Design the toothed wheel that drives a small mower's rubber track: at 75 rpm the track must run at 2.7 km/h, with up to 140 N m. The track has round drive bars of 16 mm diameter at 60 mm pitch, their centres on its inner face and 2 mm inside its cords; between the bars are pockets 19 mm wide and 9.5 mm deep. The wheel is welded to a 45 mm hub, dips into a frame slot 22 mm wide, and works in soil and grit; 400 are needed a year.

2.7 km/h at 75 rpm is 0.6 m a turn, so ten teeth. The cords then run at 10 x 60 / 2π = 95.5 mm radius. Taking off 2 mm to the bars' centres and 8 mm for their radius puts the root at 85.5 mm.

The tips reach 102 mm, which leaves 1 mm to the bottom of the pockets. I cut the wheel from 15.88 mm S355 plate: it has 1.5 mm a side in the pockets and 3 in the frame's slot, and gives the bars a broad face. Teeth narrow from the root to the tip, where 5 mm radii leave a flat of 8 mm, and the valleys have 8 mm fillets.

Five windows save weight. The spokes between them are about 22 mm wide at their inner end; if each took a fifth of the torque in bending, it would see 28 000 x 6 / (15.88 x 22²) = 22 MPa. The bore is 45.4 mm, so the hub slips in for welding.

CAD program (CadQuery, mm):

```python
"""Sprocket."""

import math
import cadquery as cq

FIT_UP = 0.2  # a side, where a laser-cut edge goes over or into a piece that it is welded to
TRACK_PITCH = 60
CORE_R = 8
CORD_DEPTH = 2
SPROCKET_TEETH = 10
SPROCKET_T = 15.88
SPROCKET_TIP_R = 102
SPROCKET_PITCH_R = SPROCKET_TEETH * TRACK_PITCH / (2 * math.pi)
SPROCKET_ROOT_R = SPROCKET_PITCH_R - CORD_DEPTH - CORE_R
SPROCKET_HUB_D = 45


def polar(r, angle):
    return r * math.cos(math.radians(angle)), r * math.sin(math.radians(angle))


def spoke_window(inner, outer, half_angle):
    corners = [polar(r, s * half_angle) for r, s in ((inner, -1), (outer, -1), (outer, 1), (inner, 1))]
    return cq.Sketch().polygon([*corners, corners[0]]).vertices().fillet(5)


def on_root(edge):
    c = edge.Center()
    return abs(math.hypot(c.x, c.y) - SPROCKET_ROOT_R) < 0.01 and abs(c.y) > 0.01


tooth = (
    cq.Sketch()
    .polygon([
        (SPROCKET_ROOT_R - 6, -19),
        (SPROCKET_TIP_R, -7),
        (SPROCKET_TIP_R, 7),
        (SPROCKET_ROOT_R - 6, 19),
        (SPROCKET_ROOT_R - 6, -19),
    ])
    .vertices(">X")
    .fillet(5)
)

teeth = (
    cq.Workplane("XY")
    .polarArray(0, 180 / SPROCKET_TEETH, 360, SPROCKET_TEETH)
    .placeSketch(tooth)
    .extrude(SPROCKET_T / 2, both=True)
)

windows = (
    cq.Workplane("XY")
    .polarArray(0, 0, 360, 5)
    .placeSketch(spoke_window(42, 72, 21))
    .extrude(SPROCKET_T, both=True)
)

hub = cq.Workplane("XY").circle(SPROCKET_HUB_D / 2 + FIT_UP).extrude(SPROCKET_T, both=True)

sprocket = (
    cq.Workplane("XY")
    .circle(SPROCKET_ROOT_R)
    .extrude(SPROCKET_T / 2, both=True)
    .union(teeth)
    .edges("|Z")
    .filter(on_root)
    .fillet(8)
    .cut(hub)
    .cut(windows)
)

result = sprocket
```
